This part closes the elbow end of a prosthetic forearm and carries the whole arm. Datum: middle of the elbow face, z toward the hand, y to the back.

The wearer's socket attaches from below with four M4 screws on 67 (x) x 39 mm. The forearm tube, an ellipse of about 93 x 87 mm with a 2.2 mm wall, ends at z = 63; its radial M3 screws sit at z = 71, 30° before and behind the x axis on both sides. Worst load: 30 N toward the back, 439 mm up.

Inside go a 37 x 19 x 68 mm battery, a 22 x 17 mm charger board, and a fuse holder and a battery socket, each 12 x 8 mm with a screw tab 6 mm up. A 3 mm tray from above ends at z = 4.5, front face at y = -3.5, and needs steadying. The back takes a rocker switch (cut-out 19.2 x 13, panel 0.8 to 2.5 thick), an M6 jack and an M8 charging socket. Build 20 a year.

The push puts 30 x 0.439 = 13.2 N m on the socket's screws. Over 39 mm that is 340 N, or 170 N on each of two. Each M4 insert grips over pi x 5 x 8 = 126 mm², at 1.3 MPa, in an 11 mm boss. The cup is PLA, filament-printed solid on its floor.

A 16 mm lip enters the forearm tube, tapered at its nose to lead in, and holds four M3 inserts in sloped bosses. Walls are 2.2 mm and the floor 2.5.

The back is cut flat at y = 39 and thinned to 1.5 mm, which suits the rocker's clips. The battery stands in a pocket 45 mm high between two posts for a strap. Fuse holder and battery socket each have a 6 mm pocket and a screw post under the tab, the charger slides into two grooved posts, and two ribs steady the tray. Slots in both sides let air through.

The model, in CadQuery:

```python
"""Elbow cup. Here z = 0 is at the wrist, and the elbow face is z = -250; x and y are the brief's."""

import cadquery as cq

SIDE_PLAY = 0.3
FIT_PLAY = 0.15
LEAD_IN = 0.3
SMALL_PILOT = 1.9
SMALL_BOSS = 5.5
LARGE_PILOT = 2.4
INSERT_D = 4
INSERT_HOLE = 6.5
INSERT_BOSS = 8
PCB_T = 1.6
FOREARM_ROWS = [(0, 28, 26), (-40, 34.2, 31.5), (-80, 39.5, 36.5), (-120, 43.5, 40), (-160, 46, 42.5), (-205, 47, 44), (-250, 45.5, 43)]  # z, half width, half depth
FOREARM_L = -FOREARM_ROWS[-1][0]
WALL = 2.2
FLOOR_T = 2.5
FLOOR_Z = FLOOR_T - FOREARM_L
CUP_Z, LIP_H, LIP_BORE = -187, 16, (42, 38.8)
LIP_NOSE = (42.9, 39.7)
CUP_LEAD = 3
CUP_SCREW_ANGLES = (-150, -30, 30, 150)
CUP_INSERT_R = 43
PANEL_Y, PANEL_T, PANEL_TOP, ROCKER_Z, JACK_X, JACK_Z = 39, 1.5, -212, -238, 8, -221.5
CHARGE_NECK = 8
JACK_NECK = 6
VENT_W, VENT_L, VENT_Z, VENT_PITCH, VENT_COUNT = 2, 24, -218, 5, 5  # slots in the cup's sides
SOCKET_HOLES, SOCKET_INSERT, SOCKET_BOSS = (67, 39), (4, 5, 8), 11  # the wearer's own socket screws on from outside into M4 inserts
BED_Y = 3.5
BED_T = 7
TRAY_T = 3
BED_FRONT = BED_Y - BED_T
CARRIER_AT = (11.5, -211)
CHARGER, CHARGER_Y, CHARGER_POST, CHARGER_EDGE = (22, 17), 10, (3, 5.2, 12), 1.2  # it stands in two grooved posts on the cup's floor
BATTERY, BATTERY_Y, POCKET_WALL, POCKET_H = (37, 19, 68), -26.8, 1.6, 45
STRAP_X = 22.2
STRAP_Y = -28.5
STRAP_W = 6.4
BATTERY_PAD = (24, 6, 2)  # foam under the strap, squeezed from 3 thick
HOLDER = (12, 8)
HOLDER_X = 20.5
HOLDER_Y = 26
HOLDER_POCKET_H = 6
TAB_REACH = 7.6
TRAY_SLOT = (14, 6)
ROCKER_SWITCH_CUT_L = 19.2  # cut-out length
ROCKER_SWITCH_CUT_W = 13  # cut-out width
FAR = 300


def both_sides(x, y):
    return [(-x, y), (x, y)]


def block(z0, z1):
    """A wide box between two heights."""
    return cq.Workplane("XY", origin=(0, 0, z0)).rect(2 * FAR, 2 * FAR).extrude(z1 - z0)


def bore(mouth, d, depth, lead_in=LEAD_IN):
    """The room of a hole with a chamfered mouth, which runs down from it."""
    r = d / 2
    rim = [(0, 0), (r + lead_in, 0), (r, -lead_in), (r, -depth), (0, -depth)]
    return cq.Workplane("XZ").polyline(rim).close().revolve(360, (0, 0), (0, 1)).translate(mouth)


def elliptic_loft(rows, ruled=False):
    """A loft through ellipses, each given as z, half width, half depth."""
    wires = [
        cq.Wire.makeEllipse(half_width, half_depth, cq.Vector(0, 0, z), cq.Vector(0, 0, 1), cq.Vector(-1, 0, 0))
        for z, half_width, half_depth in rows
    ]
    return cq.Workplane(obj=cq.Solid.makeLoft(wires, ruled))


def forearm(inset=0):
    return elliptic_loft([(z, half_width - inset, half_depth - inset) for z, half_width, half_depth in FOREARM_ROWS])


def taper(size, z, length):
    """An elliptic cone through a size at z, which narrows toward the wrist as the cup's lead-in does."""
    return elliptic_loft([(z + step, *[half - step / CUP_LEAD for half in size]) for step in (-length, length)], ruled=True)


def behind_panel(y, top):
    """What lies behind the cup's flat, which runs out at 45 degrees."""
    outline = [(y, -FAR), (y, top), (y + LIP_H, top + LIP_H), (y + LIP_H, -FAR)]
    return cq.Workplane("YZ").polyline(outline).close().extrude(FAR, both=True)


def on_floor(x=0, y=0):
    """A workplane on the cup's floor."""
    return cq.Workplane("XY", origin=(x, y, FLOOR_Z))


BATTERY_TOP = FLOOR_Z + BATTERY[2]
STRAP_Z = BATTERY_TOP + BATTERY_PAD[2]

lip_top, throat, flare = CUP_Z + LIP_H, CUP_Z - WALL, 20
boss_r, half = CUP_INSERT_R - INSERT_HOLE - POCKET_WALL, INSERT_BOSS / 2
hollow = elliptic_loft(
    [
        (z, LIP_BORE[0] + grow, LIP_BORE[1] + grow)
        for z, grow in ((FLOOR_Z, flare), (throat - flare, flare), (throat, 0), (lip_top, 0))
    ],
    ruled=True,
)
hollow = hollow.intersect(forearm(WALL)).cut(behind_panel(PANEL_Y - PANEL_T, PANEL_TOP + 1))
low = CUP_Z + LIP_H / 2 - half
gusset = (
    cq.Workplane("XZ")
    .polyline([(boss_r, lip_top), (boss_r, low), (boss_r + flare, low - flare), (boss_r + flare, lip_top)])
    .close()
    .extrude(half, both=True)
)
for angle in CUP_SCREW_ANGLES:
    hollow = hollow.cut(gusset.rotate((0, 0, 0), (0, 0, 1), angle))

lip = forearm(WALL + FIT_PLAY).intersect(block(CUP_Z, lip_top)).intersect(taper(LIP_NOSE, lip_top, 2 * LIP_H))
cup = forearm().intersect(block(-FAR, CUP_Z)).union(lip)
cup = cup.cut(behind_panel(PANEL_Y, PANEL_TOP)).cut(hollow)

# battery pocket
cup = cup.union(
    on_floor(0, BATTERY_Y)
    .slot2D(*[size + 2 * (SIDE_PLAY + POCKET_WALL) for size in BATTERY[:2]])
    .extrude(POCKET_H)
)
cup = cup.union(
    on_floor().pushPoints(both_sides(STRAP_X, STRAP_Y)).circle(STRAP_W / 2).extrude(STRAP_Z - FLOOR_Z)
)
cup = cup.cut(
    on_floor(0, BATTERY_Y).slot2D(*[size + 2 * SIDE_PLAY for size in BATTERY[:2]]).extrude(STRAP_Z - FLOOR_Z)
)
for x, y in both_sides(STRAP_X, STRAP_Y):
    cup = cup.cut(bore((x, y, STRAP_Z), LARGE_PILOT, 9))

# a pocket and a screw post each for the fuse holder and the battery's socket
holders = both_sides(HOLDER_X, HOLDER_Y)
tabs = both_sides(HOLDER_X, HOLDER_Y - TAB_REACH)
cup = cup.union(
    on_floor()
    .pushPoints(holders)
    .rect(*[size + 2 * (SIDE_PLAY + POCKET_WALL) for size in HOLDER])
    .pushPoints(holders)
    .rect(*[size + 2 * SIDE_PLAY for size in HOLDER])
    .extrude(HOLDER_POCKET_H)
)
cup = cup.union(on_floor().pushPoints(tabs).circle(SMALL_BOSS / 2).extrude(HOLDER_POCKET_H))
for x, y in tabs:
    cup = cup.cut(bore((x, y, FLOOR_Z + HOLDER_POCKET_H), SMALL_PILOT, HOLDER_POCKET_H))

# two ribs steady the end of the tray
ribs = (
    on_floor(CARRIER_AT[0], BED_FRONT + TRAY_T / 2)
    .rarray(1, TRAY_T + 2 * SIDE_PLAY + POCKET_WALL, 1, 2)
    .rect(TRAY_SLOT[0], POCKET_WALL)
    .extrude(TRAY_SLOT[1])
    .edges("|X and >Z")
    .chamfer(0.5)
)
cup = cup.union(ribs)

cup = cup.union(
    on_floor(0, CHARGER_Y + PCB_T / 2)
    .rarray(CHARGER[0] - 2 * CHARGER_EDGE + CHARGER_POST[0], 1, 2, 1)
    .rect(*CHARGER_POST[:2])
    .extrude(CHARGER_POST[2])
)
cup = cup.cut(
    on_floor(0, CHARGER_Y + PCB_T / 2)
    .rect(CHARGER[0] + 2 * FIT_PLAY, PCB_T + 2 * FIT_PLAY)
    .extrude(CHARGER[1])
)

cup = cup.cut(
    cq.Workplane("YZ", origin=(0, 0, VENT_Z))
    .rarray(VENT_PITCH, 1, VENT_COUNT, 1)
    .slot2D(VENT_L, VENT_W, 90)
    .extrude(FOREARM_L, both=True)
)

cup = cup.cut(
    cq.Workplane("XZ", origin=(0, PANEL_Y, 0))
    .moveTo(0, ROCKER_Z)
    .rect(ROCKER_SWITCH_CUT_L, ROCKER_SWITCH_CUT_W)
    .moveTo(JACK_X, JACK_Z)
    .circle(JACK_NECK / 2 + 0.1)
    .moveTo(-JACK_X, JACK_Z)
    .circle(CHARGE_NECK / 2 + 0.1)
    .extrude(PANEL_T)
)

_, insert_d, insert_l = SOCKET_INSERT
elbow_face = (0, 0, -FOREARM_L)
cup = cup.union(
    cq.Workplane("XY", origin=elbow_face).rarray(*SOCKET_HOLES, 2, 2).circle(SOCKET_BOSS / 2).extrude(insert_l + 3)
)
cup = cup.cut(
    cq.Workplane("XY", origin=elbow_face).rarray(*SOCKET_HOLES, 2, 2).circle(insert_d / 2).extrude(insert_l + 1.5)
)

screw_hole = (
    cq.Workplane("YZ", origin=(CUP_INSERT_R - INSERT_HOLE, 0, CUP_Z + LIP_H / 2))
    .circle(INSERT_D / 2)
    .extrude(INSERT_HOLE + WALL)
)
for angle in CUP_SCREW_ANGLES:
    cup = cup.cut(screw_hole.rotate((0, 0, 0), (0, 0, 1), angle))

result = cup
```
